- The crossbar of a lamp mast: it carries two work lamps side by side on top of a post.
- The post is a 40 mm square steel tube, and the bar sits centred on its end. A small aerial tab is fixed to the middle of the bar's back.
- Each lamp is 144 mm wide and stands on a bracket 34 mm across and 36 mm deep. One M8 screw holds it from above, with a lock nut.
- The lamps' centres are 234 mm apart, so that a gap for the leads stays between them.
- Someone may hang on a lamp with 100 N.
- Outdoors, snow and salt. 200 a year.

A length of 40 × 25 × 1.5 mm tube in S235 does this with two saw cuts and four holes. The 40 mm side matches the post, so the weld runs along flush faces, and it carries the bracket's depth. The bar is 300 mm long and ends 16 mm outside each bracket.

Strength doesn't settle the size. 100 N on a lamp's outer end, 169 mm out from the post, is 16.9 N m, which gives about 11.5 MPa. The 1.5 mm wall is there for welding and for the screw to clamp on.

The lock nut has to sit inside the tube. Each 9 mm screw hole in the top therefore has a 20 mm hole below it, wide enough for a socket on the 13 mm nut. These holes also let water out. The bar is powder-coated with the mast after welding.

CAD program (OpenSCAD, mm):

```openscad
// Mast bar.

$fn = 96;

MAST = 40;
CLEAR = 9;                                // M8
BAR_L = 300;
BAR_H = 25;
BAR_WALL = 1.5;
BAR_R = 3;
BAR_ACCESS = 20;                          // under each lamp, for a socket on its nut
LAMP_X = 117;
SIDES = [1, -1];
eps = 0.01;


module rounded_rectangle(w, h, r) {
    offset(r = r)
        square([w - 2 * r, h - 2 * r], center = true);
}


module box_section(w, h, wall, r) {
    difference() {
        rounded_rectangle(w, h, r);
        rounded_rectangle(w - 2 * wall, h - 2 * wall, r - wall);
    }
}


module bar() {
    difference() {
        rotate([90, 0, 90])
            linear_extrude(height = BAR_L, center = true)
                box_section(MAST, BAR_H, BAR_WALL, BAR_R);

        for (s = SIDES) {
            translate([s * LAMP_X, 0, BAR_H / 2 - 2 * BAR_WALL])
                cylinder(d = CLEAR, h = 2 * BAR_WALL + eps);
            translate([s * LAMP_X, 0, -BAR_H / 2 - eps])
                cylinder(d = BAR_ACCESS, h = 2 * BAR_WALL + eps);
        }
    }
}


bar();
```
